- One of the two outer uprights of a camera booth, left and right; 80 a year.
- Heights from the post's lower end, to the middle of each neighbour:
  - lengthwise rails, 40 x 40, at 572 and 1,160; the post may not stand above the upper one
  - crosswise rail, 40 x 40, at 603; it carries a conveyor's end
  - crosswise bar, 30 x 30, at 808
  - a lengthwise low rail at 195, on a bracket whose height is set on assembly
  - a crosswise tie, 30 x 30, at 40, held by one M6 screw
- These rails and the bar, except the low rail, have an M8 thread 24 deep in the end that meets the post.
- A foot plate is held under the post by one central M8 screw.
- Sheet panels are screwed to the outside at heights to be set on assembly.
- About 300 N per post.

Panels and a bracket that find their height on assembly call for slots, so I choose 40 x 40 slotted profile in 6063-T6. It is sawn to 1,180 mm, which brings the top level with the upper rail. At 300 N strength is no question; the joints decide.

Where a rail meets the post, one M8 x 40 screw crosses the post into the rail's threaded end. Its head sits at the bottom of the opposite slot, through a 15 mm counterbore, so the outside stays flat for the panels. About 12 mm of thread engages.

The lengthwise rails need this from one side, at 572 and 1,160. For the crosswise ones at 603 and 808 I counterbore both sides. The same post then fits left and right, and the fitters can't mix them up. The lower end of the core is tapped M8, 24 deep, for the foot plate. The post is anodised.

The part in build123d (millimetres):

```python
"""Booth post."""

from functools import cache
from build123d import *

RIGHT, LEFT, BACK, FRONT, UP, DOWN = (Vector(v) for v in ((1, 0, 0), (-1, 0, 0), (0, 1, 0), (0, -1, 0), (0, 0, 1), (0, 0, -1)))
STANDING = (Align.CENTER, Align.CENTER, Align.MIN)
CUT = Mode.SUBTRACT
TAP_DRILL = {3: 2.5, 4: 3.3, 5: 4.2, 6: 5, 8: 6.8, 10: 8.5, 12: 10.2, 16: 14, 25: 23.5}
CLEAR = {3: 3.4, 4: 4.5, 5: 5.5, 6: 6.6, 8: 9, 10: 11, 12: 13.5}
EDGE_BREAK = 0.3  # on cut edges that a hand meets: drawn where the bench brushes them, and left to the chamfer mill on flat pieces
BAR, TIE = 40, 30
HALF = BAR / 2
SLOT_W, SLOT_LIP, SLOT_DEPTH = 8.2, 4.3, 12.2
SLOT = [(SLOT_W / 2, 0), (SLOT_W / 2, SLOT_LIP), (10.2, SLOT_LIP), (10.2, 7.8), (5.8, SLOT_DEPTH)]  # half a slot: across, and down from the face
TUNNEL_TOP = 913
BOOTH_X = -700
BOOTH_FOOT_Z = 120
SKIRT_Z = 672
STEP_Z = 1300
BEARER_Z = 723
ENTRY_BAR_AT = (BOOTH_X + HALF, TUNNEL_TOP + TIE / 2)  # behind the flap, it sets the entry's height


def on(at, normal=UP, along=None):
    """The place at a point with its z along normal, and its x along the given way."""
    return Location(Plane(at, x_dir=along, z_dir=normal))


def pegs(d, length, spots=((0, 0, 0),), way=UP, mode=Mode.ADD):
    with Locations(*[on(spot, way) for spot in spots]):
        Cylinder(d / 2, length, align=STANDING, mode=mode)


def holes(d, depth, spots=((0, 0, 0),), way=UP):
    pegs(d, depth, spots, way, CUT)


def break_ends(bar):
    """Breaks both sawn ends of a profile along z, before its holes go in."""
    ends = bar.faces().filter_by(Plane.XY)
    chamfer([edge for end in ends for edge in end.outer_wire().edges()], EDGE_BREAK)


def slot_corners(face, scale=1):
    """A slot's corners from right to left, in a face that looks along +y."""
    return [(x * scale, face - down * scale) for x, down in SLOT] + [(-x * scale, face - down * scale) for x, down in SLOT[::-1]]


def profile_section(size):
    scale = size / BAR
    with BuildSketch() as section:
        RectangleRounded(size, size, 2.5 * scale)
        with PolarLocations(0, 4):
            Polygon(*slot_corners(size / 2, scale), align=None, mode=CUT)
        with GridLocations(30 * scale, 30 * scale, 2, 2):
            Rectangle(6 * scale, 6 * scale, mode=CUT)
        Circle(TAP_DRILL[8] / 2, mode=CUT)
    return section.sketch


def profile(length, size=BAR, ends=(0, 0), cross=(), screw=8, open_ends=False):
    """Slotted profile along z. ends: the thread in each end; cross: (z, side) of screws that pass through it, with the head sunk in that side's slot."""
    with BuildPart() as bar:
        extrude(profile_section(size), length)
        if open_ends:
            break_ends(bar)
        for thread, z, way in zip(ends, (0, length), (UP, DOWN)):
            if thread == 8:
                holes(8, 24, [(0, 0, z)], way)
            elif thread:
                holes(thread, 36, [(0, 0, z)], way)
                holes(TAP_DRILL[thread], 42, [(0, 0, z)], way)
        for z, side, *d in cross:
            d, mouth = d[0] if d else screw, side * (size / 2) + UP * z
            holes(CLEAR[d], size if size < BAR else size - SLOT_DEPTH + 1, [mouth], -side)
            holes({6: 11, 8: 15}[d], SLOT_DEPTH * size / BAR, [mouth], -side)
    return bar.part


@cache
def make_booth_post():
    cross = [(SKIRT_Z + HALF, LEFT), (STEP_Z - HALF, LEFT), *[(z, side) for z in (BEARER_Z, ENTRY_BAR_AT[1]) for side in (FRONT, BACK)]]
    return profile(STEP_Z - BOOTH_FOOT_Z, ends=(8, 0), cross=[(z - BOOTH_FOOT_Z, side) for z, side in cross])


result = make_booth_post()
```
